- Holds the end stops and the zero mark of a robot's shoulder joint.
- Datum: the joint's axis; angles from straight ahead, positive upward, with the arm upright.
- It sits on the flat flange of the fixed reducer. A collar of radius 80 stands up inside it. The flange has M8 threads at radius 87.5, at -78.75, -101.25 and -123.75°, and two 8 mm pins, 8 proud, at -135° (round) and -67.5° (relieved) on the same radius.
- Two M14 stop screws with sleeves, 21 across, screw into this part and stand in the way of the arm's lug.
- The lug covers radii 76 to 117 and angles 84 to 129°. It starts 20 from the flange. The arm's hub, 82 in radius, turns 16 from the flange.
- The arm turns 90° back and 155° forward, and must stop just beyond.
- The arm has an 8 mm pin hole at radius 105, -112°.
- Peak torque 1,029 N m. 800 a year.

1,029 N m at a radius of 112 is 9.2 kN on one stop. As the stop lies to one side of the round pin, I estimate up to 11 kN on that pin: 11,000 / (8 × 8) = 172 MPa on the plate, which S235 bears. The relieved pin gets up to 6 kN on a land only 1.5 wide, about 500 MPa; friction under the M8 screws must take part of that. So a plain sector, laser-cut from plate and then faced and drilled, will do.

It is 14 thick, one diameter of thread for the M14 screws, and leaves 6 to the passing lug, and 2 to the arm's hub, which just overlaps its inner edge. Its inner radius of 81 clears the collar by 1; the outer is 125.

The stop threads lie at radius 112, at -78 and -134°. A sleeve of 21 covers 5.4° to each side there, so the lug meets it 1.6° beyond each end of the range.

Three counterbored holes sink the M8 heads out of the hub's way. Two blind reamed holes take the pins, and so the blow. A reamed 8 mm hole at radius 105 lines up with the arm's hole at zero.

The model, in CadQuery:

```python
"""J2 sector: the stop plate of the shoulder joint, J2.

The joint's axis is the Y axis, with x straight ahead and z up. The reducer's flange is at y = -64, and the arm's lug passes on the -Y side.
"""

import math
import cadquery as cq


def polar(r, angle, centre=(0, 0)):
    return centre[0] + r * math.cos(math.radians(angle)), centre[1] + r * math.sin(math.radians(angle))


RV_40_WIDE, RV_40_CIRCLE = 24, 175
J2_FACE = -40
J2_SECTOR_DOWELS, IN_SECTOR = [polar(RV_40_CIRCLE / 2, a) for a in (-135, -67.5)], 8  # places of the two pins in the reducer's flange, and how far they stand into the sector
J2_SECTOR = (81, 125, -141, -60, 14)  # radii, angles, thickness
J2_SECTOR_FACE = J2_FACE - RV_40_WIDE - J2_SECTOR[4]
J2_SECTOR_SCREWS = [polar(RV_40_CIRCLE / 2, a) for a in (-78.75, -101.25, -123.75)]
J2_STOPS, J2_ZERO = [polar(112, a) for a in (-78, -134)], polar(105, -112)

inner, outer, first, last, thickness = J2_SECTOR
middle = (first + last) / 2

plate = (
    cq.Workplane("XZ", origin=(0, J2_SECTOR_FACE, 0))
    .moveTo(*polar(inner, first))
    .lineTo(*polar(outer, first))
    .threePointArc(polar(outer, middle), polar(outer, last))
    .lineTo(*polar(inner, last))
    .threePointArc(polar(inner, middle), polar(inner, first))
    .close()
    .extrude(-thickness)
)

# screw holes, stop threads and zero pin hole
plate = (
    plate
    .pushPoints(J2_SECTOR_SCREWS).cboreHole(8.5, 16, 8.5)
    .pushPoints(J2_STOPS).hole(14)
    .pushPoints([J2_ZERO]).hole(8)
)

# dowel holes, reamed from the flange's side
d, depth = 8, IN_SECTOR + 0.5
drill, deep = d - 0.2, depth + 1
dowel_hole = (
    cq.Workplane("XY")
    .polyline([
        (0, 0),
        (d / 2, 0),
        (d / 2, -depth),
        (drill / 2, -depth),
        (drill / 2, -deep),
        (0, -deep - drill / 2 * math.tan(math.radians(20))),
    ])
    .close()
    .revolve(360, (0, 0, 0), (0, 1, 0))
)
for x, z in J2_SECTOR_DOWELS:
    plate = plate.cut(dowel_hole.translate((x, J2_SECTOR_FACE + thickness, z)))

result = plate
```
